Outdoor switchgear doors are 50 mm sandwich panels, 2,000 mm high and up to 1,115 mm wide. Design the upright edging for the right, hinged edge. Sizes are from the door's right edge, its mid-height and the frame's outer face.

- The panel stands in the frame's opening, from 2 to 52 mm behind that face.
- The frame reaches 20 mm under the door's edge. A sponge seal, 13 mm wide and 10 mm high, must press on it all round.
- Three hinge arms lie 55 mm behind the face, at heights -750, 0 and 750 mm. Each turns on a pin 17 mm outside the door's edge, ends 65 mm inside it, and has two screws, 28 mm apart and 48 mm from the edge. An earth strap is screwed on in the same line, at 830 mm.
- Top and bottom edging meet this piece at the corners.
- A gale of 0.7 kPa pulls 1.56 kN on the largest door. Half of it goes to the three hinge pins, 260 N each.
- 600 a year. The same section should edge all doors and wall panels, about 13 km a year.

One section has to hold the panel, lap the frame, house the seal and carry the hinges. Folded sheet would need several pieces for that. At 13 km a year an extrusion die pays, so I use 6063-T6, mitred, drilled and powder-coated.

The section is a channel, 50 mm wide inside, that takes the panel. Its web stands 25 mm from the door's edge, 5 mm clear of the frame. In front, a hollow bead 27 mm wide and 9 mm high laps the frame. The seal lies in its hollow, which is 5 mm deep at the lip and leaves 7 mm from its floor to the frame. The bead's lip stays 2 mm off the frame, so the seal touches first.

The front flange is 2 mm thick and has three 4.2 mm holes for rivets into the panel's skin. The rear one is 3 mm thick and reaches 70 mm in, because it takes the hinge screws. Its seven pilot holes are 4.4 mm, for 5.5 mm tapping screws. In the gale each arm is pulled at its pin, 65 mm outside its screws, and levers on the flange with its end, 17 mm inside them. So each screw takes 260 x 82 / 17 / 2 = 630 N. With only half of the thread's cylinder counted, π x 5.5 x 3 / 2 = 26 mm² shear at 120 MPa, so it strips at about 3 kN, nearly five times that load.

Both ends are cut at 45 degrees, so the bead runs on round the corners.

The model, in CadQuery:

```python
"""Right hinge stile, drawn upside down: x runs inward from the door's right edge, y inward from the frame's face, and z down from mid-height."""

import cadquery as cq


def span(size, middle=0):
    return middle - size / 2, middle + size / 2


def row(count, pitch, middle=0):
    return [middle + (k - (count - 1) / 2) * pitch for k in range(count)]


def grid(us, vs):
    return [(u, v) for u in us for v in vs]


THROUGH = 6000  # longer than any piece
TAPPING_PILOT = 4.4
RIVET_HOLE = 4.2
LEAF_H = 2000
EDGE_W, EDGE_T, BEAD_W, BEAD_H, BEAD_R, BEAD_GAP = 45, 2, 27, 9, 6, 2
PANEL_T = 50
BACK_W = 70
BACK_T = 3
LINING_Y = EDGE_T + PANEL_T
BACK_Y = LINING_Y + BACK_T
LOCK_Z = -40
RIVET_IN = 38
STILE_RIVET_ZS = (*span(1890), LOCK_Z)
HINGE_ZS = row(3, 750)
EDGE_SCREW_IN = 48
HINGE_SCREW_ZS = span(28)
STRAP_Z = 830


def mitres(length, depth):
    """What two 45 degree cuts leave of a length whose long side lies on the first axis."""
    return [(-length / 2, 0), (length / 2, 0), (length / 2 - depth, depth), (depth - length / 2, depth)]


def edging_section():
    """A channel for the sandwich, and a hollow bead that laps the frame and holds the seal: (from the leaf's edge, inward)."""
    t, web = EDGE_T, BEAD_W - EDGE_T
    return [(0, -BEAD_GAP), (0, -BEAD_H), (BEAD_W, -BEAD_H), (BEAD_W, 0), (EDGE_W, 0), (EDGE_W, t), (BEAD_W, t),
            (BEAD_W, LINING_Y), (BACK_W, LINING_Y), (BACK_W, BACK_Y), (web, BACK_Y),
            (web, t - BEAD_H), (t, t - BEAD_H), (t, -BEAD_GAP)]


def hinge_screw_zs():
    return [z + dz for z, dz in grid(HINGE_ZS, HINGE_SCREW_ZS)]


screw_zs = [*hinge_screw_zs(), STRAP_Z]
hand = -1

# Edging, with the bead's corners rounded outside and inside
inner_y = EDGE_T - BEAD_H
stile = (
    cq.Workplane("XY")
    .polyline(edging_section())
    .close()
    .extrude(LEAF_H / 2, both=True)
    .edges("|Z")
    .edges("<Y")
    .fillet(BEAD_R)
    .edges("|Z")
    .edges(cq.selectors.BoxSelector((1, inner_y - 0.5, -1), (BEAD_W - 1, inner_y + 0.5, 1)))
    .fillet(BEAD_R - EDGE_T)
)

# Mitred ends
stile = stile.intersect(
    cq.Workplane("XZ")
    .polyline([(x, z) for z, x in mitres(LEAF_H, BACK_W)])
    .close()
    .extrude(THROUGH, both=True)
)

# Rivet holes in the front flange
stile = stile.cut(
    cq.Workplane("XZ")
    .pushPoints([(RIVET_IN, hand * z) for z in STILE_RIVET_ZS])
    .circle(RIVET_HOLE / 2)
    .extrude(-EDGE_T)
)

# Screw pilots in the back flange
stile = stile.cut(
    cq.Workplane("XZ", origin=(0, LINING_Y, 0))
    .pushPoints([(EDGE_SCREW_IN, hand * z) for z in screw_zs])
    .circle(TAPPING_PILOT / 2)
    .extrude(-BACK_T)
)

result = stile
```
